The upper case of an exchangeable PCR unit, 2,400 a year, catches condensate and spills round a block at 4 to 99 °C. From the centre of the block's underside, the block's flange is 117 x 89 x 2.5 mm, with a sponge seal pressing under its edge; skirted plates of 127.76 x 85.48 mm must lift out; steel posts of 8 mm at (±84, 0) hang 1.5 kg of sink and block; a board at z −1 takes screws from below at (±80, −77) and (±80, 69); and a lid of 195 x 128 mm shuts at z 20. Its hinge bracket stands on the top at z 18, screwed at (±40, −73.5), and takes 50 N pushed 180 mm higher; the lid's wires enter through a 32 x 10 mm bung at (0, −72), and the bay leaves x ±107.5 and y −86.5 to 81.

Heat from the block rules out the usual housing plastics, so the frame is moulded in PPS-GF40, with 2.5 mm walls.

- The tray is 146 x 106 mm, which leaves 9 to 10 mm round a plate for fingers. Its floor is flush with the block's flange, 0.5 mm clear all round, and its flat underside is a land for the seal.
- Bosses of 13 mm hold the posts. Ribs 10.5 mm deep beside them carry the core's weight to the tray and outer walls.
- A push on the open lid tips the bracket about the frame's rear edge, some 10 mm behind its screws: 50 x 180 / (2 x 10) = 450 N on each. Ribs 10 mm deep on both sides of each screw take this to the walls; it is to be tested.
- The lid shuts on a rim 2 mm high.
- A collar 4 mm high round the wire opening makes spills run past it.
- Four bosses reach down to the board and take its screws.

CAD program (CadQuery, mm):

```python
"""Top frame. The origin is 142 mm below the centre of the block's underside, so z 142 here is z 0 in the brief."""

import math
import cadquery as cq

TOP_Z = 160
THIN = 1.5
WALL = 2.5
DRAFT = 1
GAP = 0.2
M4_CLEAR = 4.5
PILOT = 2.8
BOSS = 7
SIDES = (-1, 1)


def pair(a, b):
    return [(-a, b), (a, b)]


def four(a, b):
    return pair(a, -b) + pair(a, b)


BACK = -88
FRONT = 80
FRAME_W = 107
FRAME_Z = 142
FRAME_SCREWS = pair(80, -77) + pair(80, 69)
BOARD_TOP = 141
LID_PLUG = (0, -72)
LID_PORT = (32, 10)
LID_PORT_TOP = 164
BLOCK_Z = 142
FLANGE = (117, 89, 2.5)
TRAY = (146, 106)
TRAY_Z = BLOCK_Z + FLANGE[2]
POSTS = pair(84, 0)
POST_D = 8
BRACKET_SCREWS = pair(40, -73.5)
LID = (195, 128)
LID_Z = 162


def at_z(z):
    return cq.Workplane("XY", origin=(0, 0, z))


def pad(z, size, depth, r, taper=0, at=(0, 0)):
    """Extrudes a rectangle with corners of radius r."""
    sketch = cq.Sketch().rect(*size).vertices().fillet(r)
    return cq.Workplane("XY", origin=(at[0], at[1], z)).placeSketch(sketch).extrude(depth, taper=taper)


def posts(z, points, d, depth, taper):
    """Round bosses that stand on a plane and narrow away from it."""
    tip = d / 2 - abs(depth) * math.tan(math.radians(taper))
    up = cq.Vector(0, 0, math.copysign(1, depth))
    cone = cq.Solid.makeCone(d / 2, tip, abs(depth), cq.Vector(0, 0, 0), up)
    return at_z(z).pushPoints(points).eachpoint(lambda loc: cone.moved(loc), True)


def edges_at(body, z):
    return body.edges(cq.selectors.BoxSelector((-200, -200, z - 0.01), (200, 200, z + 0.01)))


def frame_body(inset=0):
    """The outside of the top frame with its tray; with an inset, the room in it."""
    back = BACK + THIN + GAP
    body = cq.Workplane("XY")
    for step, top in ((0, 152 - inset), (0.8, TOP_Z - inset)):
        edge = inset + step
        size = (2 * (FRAME_W - edge), FRONT - back - 2 * edge)
        body = body.union(pad(FRAME_Z, size, top - FRAME_Z, max(4.5 - edge, 2), DRAFT, (0, (back + FRONT) / 2)))
    if not inset:
        body = body.faces(">Z").edges().fillet(1.5)
    tray = (TRAY[0] + 2 * inset, TRAY[1] + 2 * inset)
    body = body.cut(pad(TOP_Z, tray, TRAY_Z - inset - TOP_Z, 4 + inset, DRAFT))
    return edges_at(body, TOP_Z - inset if inset else TRAY_Z).fillet(WALL / 2)


ceiling = TOP_Z - WALL
frame = frame_body().cut(frame_body(WALL))

# under the tray
frame = frame.edges(
    cq.selectors.BoxSelector(
        (-TRAY[0] / 2 - 3, -TRAY[1] / 2 - 3, FRAME_Z - 0.1),
        (TRAY[0] / 2 + 3, TRAY[1] / 2 + 3, FRAME_Z + 0.1),
    )
).fillet(1.5 * WALL)

# the lid shuts on this rim
rim = pad(TOP_Z, (LID[0] + 2, LID[1] + 2), LID_Z - TOP_Z, 8, 10).cut(
    pad(LID_Z, (LID[0] - 4, LID[1] - 4), TOP_Z - LID_Z, 5, 10)
)
frame = frame.union(rim)
frame = frame.cut(pad(TRAY_Z, (FLANGE[0] + 1, FLANGE[1] + 1), -WALL, 2.5))

# ribs carry the weight of the thermal core
frame = frame.union(at_z(ceiling).pushPoints(four(89.5, 5)).rect(31, 2).extrude(-10.5, taper=DRAFT))
# and the hinge's load
hinge_ribs = [(x + s * 6.5, -69.5) for x, _ in BRACKET_SCREWS for s in SIDES]
frame = frame.union(at_z(ceiling).pushPoints(hinge_ribs).rect(2, 30).extrude(-10, taper=DRAFT))

frame = frame.union(posts(ceiling, POSTS, POST_D + 5, -12, DRAFT))
frame = frame.cut(at_z(TOP_Z).pushPoints(POSTS).circle(POST_D / 2).extrude(-20))
frame = frame.union(posts(BOARD_TOP, FRAME_SCREWS, BOSS + 0.5, ceiling - BOARD_TOP, -DRAFT))
frame = frame.cut(posts(BOARD_TOP, FRAME_SCREWS, PILOT + 0.2, ceiling - BOARD_TOP, 0.5))
frame = frame.cut(at_z(TOP_Z).pushPoints(BRACKET_SCREWS).circle(M4_CLEAR / 2).extrude(-WALL))

# spills run round this collar
frame = frame.union(
    pad(TOP_Z, (LID_PORT[0] + 3.6, LID_PORT[1] + 3.6), LID_PORT_TOP - TOP_Z, 5.8, DRAFT, LID_PLUG)
)
frame = frame.cut(pad(LID_PORT_TOP, LID_PORT, ceiling - LID_PORT_TOP, 4, DRAFT, LID_PLUG))

result = frame
```
